- Floor of a rooftop fan cabinet. It carries a blower with motor, about 30 kg, and ties the walls together at the foot. Outdoors; 600 a year.
- Datum: cabinet centre, lower edge; x to the rear, z up. The floor's top is at z 55.
- Wall panels stand outside it, inner faces at x ±302.6 and y ±367.6, reaching down to z 0. Fixing points (4 mm) at z 17: side walls x ±260 and ±290; front and rear y 0 and ±240.
- Two skids below, 46 wide, centred on y ±275; M8 at x 0 and ±280. Their ends are notched 55 deep beyond x ±299.
- Blower feet on top: M8 at x -244, -223, 25 and 46, y ±210.
- The blower's mouth has outer faces at x -165 and 125, y ±180. Its foam seal needs 8 mm of floor inside them.
- Four door brackets: 4 mm fixings at x ±163.8, y ±333.6.

The floor has to hold a running blower, locate four walls and let the air out. I fold it as an upside-down tray from 2 mm galvanised sheet, laser-cut with all its holes. The skirts run from the floor to the cabinet's lower edge. They stiffen the floor's edges and give the wall panels a face to be riveted to.

Each skirt stops 5 mm short of the corner, two and a half thicknesses, so that neighbouring bends don't tear into each other. The front and rear skirts drop into the notches in the skids' ends.

The air opening is 274 by 344 mm: the blower's mouth less the 8 mm that the seal needs on each side. Its corners have a 5 mm radius. M8 bolts get 9 mm holes. Rivet holes are 4.2 mm, close to the 4 mm rivet, because its tail swells on this sheet.

The part in OpenSCAD (millimetres):

```openscad
// Base.

$fn = 96;
eps = 0.01;

SKIN = 1.2;  // sheet for panels
PLATE = 2;  // sheet for what carries the blower
RELIEF = 2.5;  // thicknesses that a flange stops short of a corner
RIVET_HOLE = 4.2;
CLEAR = 9;  // ISO 273, M8
LENGTH = 610;
WIDTH = 740;
// outer faces of the wall panels
END = LENGTH / 2 - SKIN;
SIDE = WIDTH / 2 - SKIN;
FLOOR = 55;
POST = 58;
REBATE = 20;
JAMB = END - POST;
SKID_Y = 275;
SKID_PITCH = 280;
POST_RIVETS = [260, 290];
RIVET_RISE = 17;
WALL_RIVETS = [-240, 0, 240];
BRACKET_FOOT_RIVET = [80, 13];
BRACKET_X = JAMB - 2;
BRACKET_Y = SIDE - REBATE - SKIN - PLATE / 2;
FAN_X = -99;
SCROLL_W = 360;
// walls of the outlet
BACK = 224;
THROAT = -66;
GASKET_LIP = 8;
OUTLET_R = 5;
FOOT_BOLTS = [-145, -124, 124, 145];
FOOT_Z = 210;
BOTH = [-1, 1];

SIDE_RIVETS = [for (a = BOTH, x = POST_RIVETS) [a * x, RIVET_RISE]];
END_RIVETS = [for (y = WALL_RIVETS) [y, RIVET_RISE]];
FLOOR_RIVETS = [for (s = BOTH, a = BOTH)
    [a * (BRACKET_X - BRACKET_FOOT_RIVET[0]), s * (BRACKET_Y - BRACKET_FOOT_RIVET[1])]];
SKID_BOLTS = [for (s = BOTH, k = [-1:1]) [k * SKID_PITCH, s * SKID_Y]];
FLOOR_BOLTS = [for (s = BOTH, x = FOOT_BOLTS) [FAN_X + x, s * FOOT_Z]];

// A rectangle with its two upper corners rounded.
module arch(half, top, bottom, r) {
    hull() {
        translate([-half, bottom]) square([2 * half, top - r - bottom]);
        for (a = BOTH) translate([a * (half - r), top - r]) circle(r);
    }
}

// A sheet with both edges turned down. Inside radii are t.
module channel(t, half, top, depth, along) {
    linear_extrude(2 * along, center = true)
        difference() {
            arch(half, top, top - depth, 2 * t);
            arch(half - t, top - t, top - depth - eps, t);
        }
}

// A tray upside down, 2x by 2y, with relieved corners.
module pan(t, x, y, top, depth) {
    rotate([90, 0, 0]) channel(t, x, top, depth, y - RELIEF * t);
    rotate([90, 0, 90]) channel(t, y, top, depth, x - RELIEF * t);
}

module outlet() {
    translate([FAN_X + (BACK + THROAT) / 2, 0, FLOOR - PLATE - eps])
        linear_extrude(PLATE + 2 * eps)
            offset(r = OUTLET_R) offset(delta = -OUTLET_R)
                square([BACK - THROAT - 2 * GASKET_LIP, SCROLL_W - 2 * GASKET_LIP], center = true);
}

module holes(points, d, h, center = false) {
    for (p = points)
        translate(p) cylinder(d = d, h = h, center = center);
}

module bolts() holes(concat(SKID_BOLTS, FLOOR_BOLTS), CLEAR, FLOOR + PLATE);
module floor_rivets() holes(FLOOR_RIVETS, RIVET_HOLE, FLOOR + PLATE);
module side_rivets() rotate([90, 0, 0]) holes(SIDE_RIVETS, RIVET_HOLE, 2 * SIDE, center = true);
module end_rivets() rotate([90, 0, 90]) holes(END_RIVETS, RIVET_HOLE, 2 * END, center = true);

difference() {
    pan(PLATE, END - SKIN, SIDE - SKIN, FLOOR, FLOOR);
    outlet();
    bolts();
    floor_rivets();
    side_rivets();
    end_rivets();
}
```
